- Two of these, one each side of the rail, carry a rowing machine's seat on three rollers.
- Datum: the rail's top face, at the carriage's middle. The plates' inner faces stand 98 mm apart.
- Upper roller axles, M8: 64 mm ahead and behind, 15.6 mm up.
- Lower roller axle, M8: on the middle line, 55 mm down. It must rise about 2 mm and drop about 4 mm, to fit the rail and take up wear.
- An M6 eye bolt on the lower axle, outside the plate, draws it upward. Its abutment belongs 27 mm above the axle, with room for a 30 mm wide stop and a nut.
- The seat's flat underside lies 44 mm up. Its M6 screws are 42 mm ahead and behind, 66 mm out from the rail's middle.
- Load: 1,325 N on the seat, half to each plate.
- Sweat and dust; 40,000 a year.

Each plate takes 662 N from a level seat and passes it to axles in a vertical plane. A single piece of 3 mm S235 sheet does both, blanked, pierced and flanged in a die, then powder coated. It is symmetrical front to back, so the same piece, turned round, serves the other side.

The flange turns outward, 26 mm wide, and puts the seat screws 17 mm from the plate's inner face. Even with the load at its outer edge, 662 N × 24.5 mm bends a strip 188 mm long and 3 mm thick to 58 MPa.

The upper axles sit in round 8.4 mm holes. If one of them took the plate's whole share, it would press with 662 / (8 × 3) = 28 MPa. The lower axle has an upright slot, 8.4 x 15 mm. Above it a 36 x 30 mm window gives the eye bolt's stop an edge to bear on and lets the nut in.

Below the upper axles the outline tapers to the single lower roller, since nothing else needs metal there.

The model, in FreeCAD:

```python
"""Carriage plate, lying on its inner face: x runs along the rail from the carriage's middle, y up from the rail's top face, z outward."""

import math

import FreeCAD as App
import Part
from FreeCAD import Vector

BOX = (80, 40, 3)
BOX_BOTTOM = -BOX[1]
SKIN_T = 0.6
PLATE_T = 3
ADJUSTER_REACH = 27
ADJUSTER_WINDOW = (36, 30)
ROLLER_U = 64
ROLLER = (30, 39, 90, 3.8)
ROLLERS = [(-ROLLER_U, SKIN_T + ROLLER[0] / 2), (ROLLER_U, SKIN_T + ROLLER[0] / 2), (0, BOX_BOTTOM - ROLLER[0] / 2)]
SPACER_L = 4
CARRIAGE_TOP = 44
CARRIAGE_FLANGE = 26
CARRIAGE = [(-94, 2, 6), (-33, -73, 10), (33, -73, 10), (94, 2, 6)]
SEAT_SCREWS = (-42, 42)
SEAT_SCREW_Y = 66

CARRIAGE_IN = ROLLER[2] / 2 + SPACER_L


def edges_along(shape, axis):
    return [
        e for e in shape.Edges
        if len(e.Vertexes) == 2
        and (e.Vertexes[1].Point - e.Vertexes[0].Point).cross(axis).Length < 1e-6
    ]


def window(w, h, r, at):
    box = Part.makeBox(w, h, PLATE_T, Vector(at[0] - w / 2, at[1] - h / 2, 0))
    return box.makeFillet(r, edges_along(box, Vector(0, 0, 1)))


def make_plate(t, bend):
    corners = [(CARRIAGE[0][0], bend), *[c[:2] for c in CARRIAGE], (CARRIAGE[-1][0], bend)]
    points = [Vector(x, y, 0) for x, y in corners]
    plate = Part.Face(Part.makePolygon(points + points[:1])).extrude(Vector(0, 0, t))
    for _, y, r in CARRIAGE[:2]:
        upright = edges_along(plate, Vector(0, 0, 1))
        plate = plate.makeFillet(r, [e for e in upright if abs(e.CenterOfMass.y - y) < 0.01])
    return plate


def make_flange(t, edge, span, reach):
    """A flange turned up from y = edge: span along x, reach high."""
    x = span[0]
    centre = Vector(x, edge + 0.01, 2 * t - 0.01)

    def on_bend(r, angle):
        a = math.radians(angle)
        return centre + Vector(0, r * math.cos(a), r * math.sin(a))

    outer = [on_bend(2 * t - 0.01, a) for a in (-90, -45, 0)]
    inner = [on_bend(t - 0.01, a) for a in (0, -45, -90)]
    profile = Part.Wire([
        Part.makeLine(Vector(x, edge, 0), outer[0]),
        Part.Arc(*outer).toShape(),
        Part.makeLine(outer[2], Vector(x, edge + 2 * t, reach)),
        Part.makeLine(Vector(x, edge + 2 * t, reach), Vector(x, edge + t, reach)),
        Part.makeLine(Vector(x, edge + t, reach), inner[0]),
        Part.Arc(*inner).toShape(),
        Part.makeLine(inner[2], Vector(x, edge, t)),
        Part.makeLine(Vector(x, edge, t), Vector(x, edge, 0)),
    ])
    flange = Part.Face(profile).extrude(Vector(span[1] - span[0], 0, 0))
    across = edges_along(flange, Vector(0, 1, 0))
    return flange.makeFillet(t, [e for e in across if abs(e.CenterOfMass.z - reach) < 0.01])


CARRIAGE_BEND, LOW_AXLE = CARRIAGE_TOP - 2 * PLATE_T, ROLLERS[2][1]

roller_holes = [Part.makeCylinder(8.4 / 2, PLATE_T, Vector(x, y, 0)) for x, y in ROLLERS[:2]]
seat_holes = [
    Part.makeCylinder(6.6 / 2, PLATE_T, Vector(u, CARRIAGE_TOP, SEAT_SCREW_Y - CARRIAGE_IN), Vector(0, -1, 0))
    for u in SEAT_SCREWS
]

result = (
    make_plate(PLATE_T, CARRIAGE_BEND)
    .cut(roller_holes)
    .cut(window(*ADJUSTER_WINDOW, 2, (0, LOW_AXLE + ADJUSTER_REACH + ADJUSTER_WINDOW[1] / 2)))
    .cut(window(8.4, 15, 4, (0, LOW_AXLE - 1)))
    .fuse(make_flange(PLATE_T, CARRIAGE_BEND, (CARRIAGE[0][0], CARRIAGE[-1][0]), CARRIAGE_FLANGE))
    .cut(seat_holes)
    .removeSplitter()
)
Part.show(result)
```
